- Holds a small motor, shaft down, under the arm of a toy quadcopter, and closes the channel in which its leads run.
- Datum: centre of the arm's spherical skin; X outward, Z up; mm.
- Motor: can 8.5 x 20, axis X 0.8, front face Z 20.2, with a 2.5 mm nose. Thrust 0.25 N upward, torque 1.4 mN·m. The arm's cap stops it at the top.
- It gives off 1.4 W in hover and should stay within about 45 K of the air. The propeller, below it, draws its air down past it.
- Propeller hub: 3.4 across, top at Z 19.2; blades stay below Z 18.4.
- Arm: underside on a 40.1 radius. Two 2.8 mm bosses at X -17 and -8.5 end at Z 34.1 and 36.8 and take 1.4 screws with 2.7 heads.
- Lead channel: about 5 wide, from the motor to X -32.
- 400,000 a year.

Heat and grip pull against each other: a closed tube would hold the can well but keep the air off it. So the tube is a cage of four staves. Its windows, about 4.2 mm wide, run up to Z 35 and bare nearly half of the can. At an estimated 30 K/W, 1.4 W gives 42 K, still to be measured.

Each stave has a straight crush rib, 13 mm long. The ribs stand 8.3 mm apart for the 8.5 mm can, so they take up its tolerance without a tight bore, and their pointed ends lead it in from above. A 1 mm shoulder at the bottom stops the can and leaves a 5.5 mm hole for the nose and shaft.

The same piece carries a 1 mm strip, 6.2 mm wide, that follows the arm's underside and covers the leads. Two cups in it fit over the arm's bosses, and a web ties the nearer one to the tube.

It is moulded in ABS. The windows run out through the bottom, outside the shoulder's ring, so the mould needs no slides.

The model, in CadQuery:

```python
"""Motor holder."""

import math
import cadquery as cq


def sin(degrees):
    return math.sin(math.radians(degrees))


def cos(degrees):
    return math.cos(math.radians(degrees))


BALL_R = 42.5
DRAFT = 0.7
CLEAR_D = 1.6
BOSS_D = 3.0
LIP_DEPTH = 2.4
ARM_BOSSES = [(-17, 34.1), (-8.5, 36.8)]  # x, and the height of the boss's end
MOTOR_L = 20
MOTOR_X = 0.8  # inboard of the centre of the arm's cap, so that the blades stay 0.7 inside the outer tip of the arm's ring, which lies above them
MOTOR_Z = 20.2  # front face of the can
MOTOR_BORE, RIBS_ACROSS, RIB_D, RIB_L, STAVES = 8.7, 8.3, 0.9, 13, 4  # a straight crush rib on each stave of the cage, for the 8.5 mm can
TUBE_D, SHOULDER, SHOULDER_BORE, COLLAR_Z = 10.7, 1.0, 5.5, 38.2
VENT_W, VENT_TOP = 4.2, 35  # windows between the staves bare the can to the propeller's air
COVER_W, COVER_T, COVER_END, WEB_W = 6.2, 1.0, -32, 2


def ball(radius):
    """A sphere whose seam and poles lie clear of the arms."""
    return cq.Workplane("XZ").sphere(radius)


def block(x0, x1, y0, y1, z0, z1, taper=DRAFT):
    """A rib or pocket that narrows from z0 toward z1."""
    plane = cq.Plane(((x0 + x1) / 2, (y0 + y1) / 2, z0), (1, 0, 0), (0, 0, z1 - z0))
    return cq.Workplane(plane).rect(abs(x1 - x0), abs(y1 - y0)).extrude(abs(z1 - z0), taper=taper)


def post(at, d, z0, z1, taper=DRAFT):
    """A boss or core pin of diameter d at z1 that thickens toward z0."""
    height = abs(z1 - z0)
    root = d / 2 + height * sin(taper) / cos(taper)
    origin, direction = cq.Vector(*at, z0), cq.Vector(0, 0, z1 - z0)
    if taper:
        solid = cq.Solid.makeCone(root, d / 2, height, origin, direction)
    else:
        solid = cq.Solid.makeCylinder(d / 2, height, origin, direction)
    return cq.Workplane(obj=solid)


def turned(points):
    """A solid of revolution about the motor's axis, from points (radius, z)."""
    return (
        cq.Workplane("XZ", origin=(MOTOR_X, 0, 0))
        .polyline(points)
        .close()
        .revolve(360, (0, 0), (0, 1))
    )


def around_motor(body, angle):
    return body.rotate((MOTOR_X, 0, 0), (MOTOR_X, 0, 1), angle)


def wire_cover():
    """The strip that closes the arm's channel from below."""
    return (
        ball(BALL_R - LIP_DEPTH - 0.02)
        .intersect(block(COVER_END, MOTOR_X, -COVER_W / 2, COVER_W / 2, BALL_R, 18, 0))
        .cut(ball(BALL_R - LIP_DEPTH - COVER_T))
    )


def screw_cups():
    x, z = ARM_BOSSES[-1]
    cups = block(x, MOTOR_X, -WEB_W / 2, WEB_W / 2, BALL_R, z - COVER_T)  # web from the nearer cup to the tube
    for x, z in ARM_BOSSES:
        cups = cups.union(post((x, 0), BOSS_D + 2 * COVER_T + 0.1, BALL_R, z - COVER_T, 0.5))
    return cups.intersect(ball(BALL_R - LIP_DEPTH - COVER_T / 2))


def motor_vents():
    """Open to the bottom, outside the shoulder's ring, so that they need no slides."""
    vent = block(
        MOTOR_X + VENT_W / 2 + 1, MOTOR_X + TUBE_D,
        -VENT_W / 2 - 0.1, VENT_W / 2 + 0.1,
        MOTOR_Z - SHOULDER - 1, VENT_TOP,
    )
    vents = around_motor(vent, 180 / STAVES)
    for i in range(1, STAVES):
        vents = vents.union(around_motor(vent, (180 + 360 * i) / STAVES))
    return vents.cut(post((MOTOR_X, 0), MOTOR_BORE - 0.1, 0, BALL_R, 0))


def motor_tube():
    low = MOTOR_Z - SHOULDER
    rim = TUBE_D / 2 + (COLLAR_Z - low) * sin(DRAFT)
    tube = turned([(0, low), (TUBE_D / 2 - 0.4, low), (TUBE_D / 2, low + 0.4), (rim, COLLAR_Z), (rim, BALL_R), (0, BALL_R)])
    return tube.intersect(ball(BALL_R - LIP_DEPTH - 0.02))


def make_motor_holder():
    low, top = MOTOR_Z - SHOULDER, MOTOR_Z + MOTOR_L
    mouth = MOTOR_BORE / 2 + MOTOR_L * sin(0.55)
    bore = turned([(0, low), (SHOULDER_BORE / 2, low), (SHOULDER_BORE / 2, MOTOR_Z), (MOTOR_BORE / 2, MOTOR_Z), (mouth, top), (0, top)])
    holder = wire_cover().union(screw_cups()).union(motor_tube()).cut(bore).cut(motor_vents())

    rib_x = MOTOR_X + RIBS_ACROSS / 2 + RIB_D / 2
    point = cq.Solid.makeCone(RIB_D / 2, 0.04, 1.5, cq.Vector(rib_x, 0, MOTOR_Z + RIB_L))
    rib = post((rib_x, 0), RIB_D, MOTOR_Z, MOTOR_Z + RIB_L, 0).union(cq.Workplane(obj=point))
    for i in range(STAVES):  # their points lead the can in
        holder = holder.union(around_motor(rib, 360 * i / STAVES))

    for x, z in ARM_BOSSES:
        holder = holder.cut(post((x, 0), BOSS_D, BALL_R, z))
        holder = holder.cut(post((x, 0), CLEAR_D, BALL_R, z - 2, 0))
    return holder


result = make_motor_holder()
```
